Design the holder for a downward-looking camera at the nose of a quadcopter's sensor tray. Measure from the middle of the tray's front edge, on its underside, with y to the rear.

- Two M2.5 screws come down through the tray at (±20, 6) and reach 4 mm below it.
- The camera board is 32 mm wide and 1.6 mm thick, with a socket 2.9 mm high on top. It runs from y = -4 to y = 24, and a USB plug enters below it on the +x side, between y = 13 and y = 23. Two holes at (±13, 4) take 2.2 mm tapping screws from above.
- Its lens is at (0, 12), 13 mm across, and ends 12.5 mm below the board. A 16 mm square holder surrounds its root.
- The lens sees 110 degrees, and nothing may enter that view.
- When the craft noses into something or is set down on its nose, this part should touch first, not the lens.
- The camera pulls with 0.9 N.
- Yearly need: five.

Two cheeks and a bow do the job. The cheeks stand either side of the board, and ledges 4.8 mm below the tray carry it, which leaves 3.2 mm for the 2.9 mm socket. The tapping screws bite 4.9 mm into the ledges, which are 5.2 mm thick.

The tray screws need threaded inserts in 3.5 mm holes. With 2 mm of plastic on both sides of them, the cradle becomes 47.5 mm wide.

The bow hangs in front of the lens, 8.5 mm thick, and ends 18.5 mm below the tray. The lens ends at 17.3 mm, so the bow touches down first by 1.2 mm. Seen from the middle of the lens, its bar is 8.5 mm away and lies 82 degrees off the axis, well outside the 55 degrees of the view.

Head-on, a bow flush with the tray's edge would leave the knock to the board, whose front edge would stand 4 mm ahead of it. So the front of the cheeks and the bow is 5 mm ahead of the tray, at y = -5, and leads the board by 1 mm. The bow's back is at y = 3.5, 2 mm short of the lens.

It is PETG, printed lying on its front face, so that the layers run round the bow and a knock doesn't split them.

The part in build123d (millimetres):

```python
"""Camera cradle. Hangs from z = 0, with the tray's front edge at y = 0: two cheeks with ledges for the board, and a bow that takes knocks for the lens."""

from build123d import *

SIDES = (-1, 1)
LEAD_IN = 0.4
TAPPING_PILOT = 1.9
TONGUE_Y = -80
CAMERA_Y = -68
CAMERA_SIZE = 32
CAMERA_DROP = 4.8
CAMERA_HOLE_X = 13
CAMERA_HOLE_Y = -8
CRADLE_W, CRADLE_L, CHEEK_H, LEDGE_X, LEDGE_H = 47.5, 15.5, 6.5, 10, 10  # wide enough for 2 mm of wall on both sides of the inserts
CRADLE_FRONT = 5  # ahead of the tray's edge; the camera board stands 4 ahead
CRADLE_SCREW_X, CRADLE_SCREW_Y = 20, -74
CRADLE_INSERT = 3.5
CRADLE_INSERT_L = 4
BOW_T, BOW_DROP, BOW_BAR, BOW_FLAT, BOW_ROOT = 8.5, 18.5, 3.5, 8, 21
CRADLE_HOLES = [(side * CRADLE_SCREW_X, CRADLE_SCREW_Y) for side in SIDES]


def rounded_polygon(corners):
    """A sketch through corners (x, y, radius)."""
    with BuildSketch(mode=Mode.PRIVATE) as sketch:
        with BuildLine():
            Polyline([(x, y) for x, y, _ in corners], close=True)
        make_face()
        for x, y, radius in corners:
            if radius:
                fillet(sketch.vertices().sort_by_distance((x, y, 0))[0], radius)
    return sketch.sketch


def lead_in(d):
    """The chamfer at the mouth of a hole that goes down from z = 0."""
    return Solid.make_cone(d / 2, d / 2 + LEAD_IN, LEAD_IN, Plane.XY.offset(-LEAD_IN))


inner = CAMERA_SIZE / 2 + 0.2
cheek = [(inner, 0), (CRADLE_W / 2, 0), (CRADLE_W / 2, -CHEEK_H), (inner + 1, -LEDGE_H), (LEDGE_X, -LEDGE_H), (LEDGE_X, -CAMERA_DROP), (inner, -CAMERA_DROP)]
bow = [(BOW_FLAT, -BOW_DROP, 6), (BOW_ROOT, -CHEEK_H + 1, 0), (LEDGE_X + 2, -CHEEK_H + 1, 0), (LEDGE_X + 2, -LEDGE_H, 0), (BOW_FLAT - 1.5, BOW_BAR - BOW_DROP, 4)]
with BuildPart() as cradle:
    with BuildSketch(Plane.XZ.offset(CRADLE_FRONT)):
        Polygon(*cheek[::-1], align=None)
        mirror(about=Plane.YZ)
    extrude(amount=CRADLE_L, dir=(0, 1, 0))
    with BuildSketch(Plane.XZ.offset(CRADLE_FRONT)):
        add(rounded_polygon(bow + [(-x, z, r) for x, z, r in bow[::-1]]))
    extrude(amount=BOW_T, dir=(0, 1, 0))
    with Locations(*[(x, y - TONGUE_Y) for x, y in CRADLE_HOLES]):
        Hole(CRADLE_INSERT / 2, CRADLE_INSERT_L + 1)
        add(lead_in(CRADLE_INSERT), mode=Mode.SUBTRACT)
    with Locations(*[(side * CAMERA_HOLE_X, CAMERA_Y + CAMERA_HOLE_Y - TONGUE_Y, -CAMERA_DROP) for side in SIDES]):
        Hole(TAPPING_PILOT / 2, LEDGE_H - CAMERA_DROP)

result = cradle.part
```
